- Shields the shaft seal at each end of a waste shredder's cutter stack. It turns with the shaft at 15 rpm, in both directions.
- Measure from the bulkhead's chamber-side face. A wear liner covers that face to 20 mm, with a 294 mm round opening about the shaft. The bulkhead's own hole is 172.
- The last cutter or spacer on the shaft has its face 21.5 to 22.5 from the bulkhead. Keep at least 1 mm off the bulkhead.
- The shaft is a hexagon 129.9 across flats, its corners turned to 145 diameter.
- A sleeve of 170 outside diameter presses on the bulkhead side, and the clamping force of the whole stack passes through.
- Grit and wet waste rub past it.
- 160 a year.

The disc has to block grit and also act as a spacer in a clamped stack. At 290 diameter it runs in the liner's opening with 2 mm all round. It covers the 172 hole by 59 mm in radius, so dirt must turn a corner and creep inward along a narrow gap before it reaches the seal.

At 20 thick it leaves 1.5 mm to the bulkhead at the tighter end. The bore is a hexagon 130 across flats, 0.1 over the shaft, with 8 mm corner radii that still clear the shaft's turned corners by about 1.3.

I cut blanks from C45 plate, turn them, harden them against the grit, then wire-cut the hexagon, since hardening would distort so close a bore. Both faces are ground last, because a disc that isn't parallel would bend the shaft when the stack is tightened. The rims get 1 mm chamfers.

The model, in build123d:

```python
"""Protector disc. Its bulkhead side lies on z = 0, which is 1.5 to 2.5 from the bulkhead's face."""

from build123d import *

HEX_AF = 130
HEX_CORNER_R = 8
DISC_D, DISC_T = 290, 20


def outline(points, plane=Plane.XY):
    with BuildSketch(plane) as sketch:
        with BuildLine():
            Polyline(*points, close=True)
        make_face()
    return sketch.sketch


def half_section(profile):
    """Through (diameter, z) points; a corner may go on with fillet or chamfer and its size."""
    with BuildSketch(Plane.XZ) as section:
        add(outline([(d / 2, z) for d, z, *_ in profile]))
        for d, z, *eased in profile:
            if eased:
                ease, size = eased
                ease(section.vertices().sort_by_distance((d / 2, z))[0], size)
    return section.sketch


def turned(profile, mode=Mode.ADD):
    revolve(half_section(profile), Axis.Z, mode=mode)


def hexagon_bore():
    with BuildSketch() as bore:
        RegularPolygon(HEX_AF / 2, 6, major_radius=False)
        fillet(bore.vertices(), HEX_CORNER_R)
    return bore.sketch


d = DISC_D
t = DISC_T

with BuildPart() as disc:
    turned([(0, 0), (d, 0, chamfer, 1), (d, t, chamfer, 1), (0, t)])
    extrude(hexagon_bore(), t, mode=Mode.SUBTRACT)

result = disc.part
```
